A cast aluminium robot arm has a round hole left from casting. It must be closed for good so that coolant and chips stay out of the hollow, where motor leads run.

- Hole: Ø44 mm, machined, 17 mm deep from the boss's face, with a 0.5 mm lead-in. At the bottom it narrows to Ø39.
- Nothing may stand out beyond the boss's face, because cables pass close by.
- No pressure on either side; only splashes, and vibration from the moving arm.
- The boss's wall is only about 6 mm thick, so a heavy press fit is unwelcome.
- The arm is painted, and this part should match.
- One per arm, 300 a year.

This is a standard job, so I use a pressed steel core plug of the catalogue size for 44 mm. At 300 a year a special part would gain nothing.

It is a shallow cup, 8 mm deep, with a floor and wall of about 1.5 mm. The floor goes in first and its outer corner is rounded to 2 mm, so it enters the hole without catching. The rim ends flush with the boss.

The thin boss speaks against a tight press. Catalogue plugs come a tenth of a millimetre or more larger than their hole, to be pressed in, so the wall is first skimmed to Ø43.96. The cup is then 0.04 mm smaller than the hole and is held by retaining compound, which also seals. Of the 6 mm of straight wall, 0.5 mm lies in the hole's lead-in; the rest gives π × 44 × 5.5 = 760 mm² to bond, ample for a part that carries only its own weight. It is painted with the arm's colour.

The model, in build123d:

```python
"""Core plug."""

from build123d import *

PLAY = 0.04
CORE_PLUG_D = 44


def outline(corners, plane):
    """A closed outline through (x, y) corners; a third number rounds that corner, or chamfers it if negative."""
    with BuildSketch(plane) as sketch:
        Polygon(*[corner[:2] for corner in corners], align=None)
        for x, y, *edge in corners:
            if edge:
                vertex = sketch.vertices().sort_by_distance((x, y, 0))[0]
                fillet(vertex, edge[0]) if edge[0] > 0 else chamfer(vertex, -edge[0])
    return sketch.sketch


def turn(profile, face=Plane.XY, mode=Mode.ADD, seam=180):
    """Revolves a section of (diameter, height) corners about the face's normal."""
    axis = Axis(face.origin, face.z_dir)
    radial = face.x_dir.rotate(Axis((0, 0, 0), face.z_dir), seam)
    side = Plane(face.origin, x_dir=radial, z_dir=radial.cross(face.z_dir))
    revolve(outline([(d / 2, *rest) for d, *rest in profile], side), axis, mode=mode)


with BuildPart() as plug:
    turn([(0, -8), (CORE_PLUG_D - PLAY, -8, 2), (CORE_PLUG_D - PLAY, 0), (CORE_PLUG_D - 3, 0), (CORE_PLUG_D - 3, -6.5), (0, -6.5)])

result = plug.part
```
